The head closes the top of a hand pump on a water tank. The datum is the pump axis at the tank's upper face; the tank's centre lies in front.

- Below: a plate with a 42.5 mm bore and three M5 threads on an 80 mm circle, one in front. A 52 mm gasket seals in between. Behind the axis the flat of the tank's top ends 32.7 mm away.
- The cylinder, 31.75 mm outside with a 28 TPI thread, screws in from below.
- A 19.05 mm rod slides through for 260 mm. The piston's 25 mm top must stop at +2.5 mm.
- Rod seal: three 5 mm square packing rings, pressed by a gland and an M36 × 2 nut.
- The hose fitting, G1/4 with a 12 mm thread, leaves sideways.
- Delivery alternates between about 172 and 138 mL/s; the jet must bridge the reversals.
- 5 bar; 150 N along the rod; 22 Nm sideways.
- 1,500 a year.

To bridge the reversals I make the head a hollow bulb, 73 mm across, and let the outlet leave near its base. Some 0.13 L of air stays trapped above and pushes water out while the piston turns round.

Its shape calls for a casting: brass, in sand, round one core held at both open ends. The wall is 4 mm; 5 bar stresses it by only 0.5 × 32.5 / 4 = 4 MPa.

The cylinder's thread ends at a shoulder with a 23 mm throat, which stops the 25 mm piston top. Above the bulb a 19.3 mm bore guides the rod, and a 29 mm recess, 21 mm deep, takes the packing with room for the gland's nose.

The outlet has a 10 mm bore and ends 71 mm from the axis, rising 8°. The 92 mm flange spreads the sideways load; at the back it is cut to the tank's curve, so that it stays on the flat. The screws get flat seats. A 42 mm spigot centres the head in the plate.

The model, in FreeCAD:

```python
"""Pump head."""

import FreeCAD as App
import Part
from FreeCAD import Vector

CHAMFER = 0.5
LEAD_IN = 0.7
RECESS_W, RECESS_OVER = 4, 0.4  # run-out of inside threads
PUMP_Y = 70
BRACE_R = 102
BRACE_HOLE = 42.5
BULB = [(21.5, 1.5), (23.5, 7), (26.5, 12.5), (31.5, 21.5), (35, 31.5), (36.5, 44.5), (36, 57.5), (34, 67), (29.5, 74.5), (23.5, 78.5)]
BULB_WALL, THROAT_D, SOCKET_Z, GUIDE_Z = 4, 23, 2.5, 82.5
FLANGE_D, FLANGE_H, FLANGE_ROOT, SPIGOT_D, SPIGOT_H = 92, 5.5, (24, 7.5), BRACE_HOLE - 0.5, 11.5
BOLT_CIRCLE = 80
BOLT_COUNT = 3
BOLT_HOLE = 5.5
BOLT_Z, SCALLOP_D, SCALLOP_H = 4.5, 63, 4  # flat seats for the screws' heads
SCALLOP_X = SCALLOP_D / 2 - BOLT_HOLE
NECK_D = 36
NECK_PITCH = 2
NECK_Z = 87.5
NECK_TOP = 113.5
BOX_D = 29
BOX_Z = 92.5
SPOUT_D, SPOUT_END = 21, (71, 31)
SPOUT_RISE, SPOUT_BEND, SPOUT_ARC, SPOUT_BLEND = 8, 250, 12.5, 4
SPOUT_BORE, OUTLET_DRILL, OUTLET_DEPTH, OUTLET_TAPPED = 10, 11.8, 16, 13
TAIL_D = 13.16
MOUTH = App.Placement(Vector(SPOUT_END[0], 0, SPOUT_END[1]), App.Rotation(Vector(0, 1, 0), 90 - SPOUT_RISE))
CYLINDER_D = 31.75
GUIDE_D = 19.3
ORIGIN, UP = Vector(0, 0, 0), Vector(0, 0, 1)


def back(r, z):
    """A point of the bulb's outline."""
    return Vector(-r, 0, z)  # keeps the seams away from the spout


def spline(points):
    """A smooth curve through these points."""
    curve = Part.BSplineCurve()
    curve.interpolate(points)
    return curve


def barrel(d, z0, z1):
    """A cylinder on the z axis."""
    return Part.makeCylinder(d / 2, z1 - z0, Vector(0, 0, z0))


def turned(*points):
    """An outline of (radius, z) revolved about the z axis."""
    outline = [Vector(0, -r, z) for r, z in points]  # the tank's edge trims the flange's seam away
    return Part.Face(Part.makePolygon(outline + outline[:1])).revolve(ORIGIN, UP, 360)


def spout(d):
    """The outlet's curve, from its mouth back into the bulb."""
    section = Part.Face(Part.Wire(Part.makeCircle(d / 2)))
    curve = section.revolve(Vector(SPOUT_BEND, 0, 0), Vector(0, -1, 0), SPOUT_ARC)
    curve.Placement = MOUTH
    return curve


def bulb():
    """The head's cast outside."""
    flank = spline([back(*p) for p in BULB])
    start, end, top = back(*BULB[0]), back(*BULB[-1]), back(NECK_D / 2, NECK_Z)

    # an arc leads tangentially from the flank to the neck
    along = flank.tangent(flank.LastParameter)[0]
    length = (top - end).Length
    chord = (top - end) * (1 / length)
    middle = end + (along + chord) * (length / (2 * (1 + along.dot(chord))))
    shoulder = Part.Arc(end, middle, top)

    closing = Part.makePolygon([top, back(0, NECK_Z), back(0, BULB[0][1]), start])
    outline = Part.Wire([flank.toShape(), shoulder.toShape()] + closing.Edges)
    body = Part.Face(outline).revolve(ORIGIN, UP, 360).fuse(spout(SPOUT_D))
    joint = [
        e
        for e in body.Edges
        if BULB[0][0] < e.CenterOfMass.x < BULB[5][0] and 0 < e.CenterOfMass.z < BULB[5][1]
    ]
    return body.makeFillet(SPOUT_BLEND, joint)


def air_chamber():  # its cushion steadies the jet
    flank = spline([back(*p) for p in BULB])
    inside = []
    for k in range(1, 11):
        u = flank.parameterAtDistance(flank.length() * k / 10, flank.FirstParameter)
        point, along = flank.value(u), flank.tangent(u)[0]
        inside.append(point + Vector(along.z, 0, -along.x) * BULB_WALL)
    closing = Part.makePolygon([inside[-1], back(0, GUIDE_Z), back(0, SOCKET_Z), inside[0]])
    outline = Part.Wire([spline(inside).toShape()] + closing.Edges)
    return Part.Face(outline).revolve(ORIGIN, UP, 360).fuse(spout(SPOUT_BORE))


def flange(*underside):
    """The head's foot over these points (radius, z); at the back it follows the tank's edge."""
    foot = turned(*underside, (underside[-1][0], FLANGE_H), FLANGE_ROOT, (FLANGE_ROOT[0], BULB[2][1]), (0, BULB[2][1]))
    root = min(foot.Edges, key=lambda e: e.CenterOfMass.distanceToPoint(Vector(0, 0, FLANGE_ROOT[1])))
    tank = Part.makeCylinder(BRACE_R, 2 * NECK_Z, Vector(0, PUMP_Y, -NECK_Z))
    return foot.makeFillet(3, [root]).common(tank)


def bolt_array(shape):
    """Copies of a shape around the bolt circle, the first one on the y axis."""
    return [shape.rotated(ORIGIN, UP, 90 + k * 360 / BOLT_COUNT) for k in range(BOLT_COUNT)]


neck = barrel(NECK_D, NECK_Z, NECK_TOP)
neck = neck.makeChamfer(LEAD_IN * NECK_PITCH, [max(neck.Edges, key=lambda e: e.CenterOfMass.z)])
spigot = barrel(SPIGOT_D, -SPIGOT_H, 0)
spigot = spigot.makeChamfer(2 * CHAMFER, [min(spigot.Edges, key=lambda e: e.CenterOfMass.z)])
head = bulb().fuse(flange((0, 0), (FLANGE_D / 2, 0))).fuse(neck).fuse(spigot)

bolts = bolt_array(Part.makeCylinder(BOLT_HOLE / 2, BOLT_Z, Vector(BOLT_CIRCLE / 2, 0, 0)))
scallops = bolt_array(
    Part.makeCylinder(SCALLOP_D / 2, SCALLOP_H, Vector(BOLT_CIRCLE / 2 + SCALLOP_X, 0, BOLT_Z))
)
for tool in bolts + scallops:
    head = head.cut(tool)
head = head.cut(air_chamber())

head = (
    head.cut(barrel(CYLINDER_D, -SPIGOT_H, SOCKET_Z))  # its floor ends the upstroke
    .cut(barrel(CYLINDER_D + RECESS_OVER, SOCKET_Z - RECESS_W, SOCKET_Z))
    .cut(barrel(THROAT_D, SOCKET_Z, GUIDE_Z / 2))
    .cut(barrel(GUIDE_D, GUIDE_Z / 2, BOX_Z))
    .cut(barrel(BOX_D, BOX_Z, NECK_TOP))
)

outlet = turned(
    (0, 0),
    (TAIL_D / 2, 0),
    (TAIL_D / 2, OUTLET_TAPPED),
    (OUTLET_DRILL / 2, OUTLET_TAPPED),
    (OUTLET_DRILL / 2, OUTLET_DEPTH),
    (0, OUTLET_DEPTH + 0.3 * OUTLET_DRILL),  # the drill's point
)
outlet.Placement = MOUTH.multiply(App.Placement(ORIGIN, App.Rotation(Vector(1, 0, 0), 180)))
head = head.cut(outlet)

result = head.removeSplitter()
Part.show(result)
```
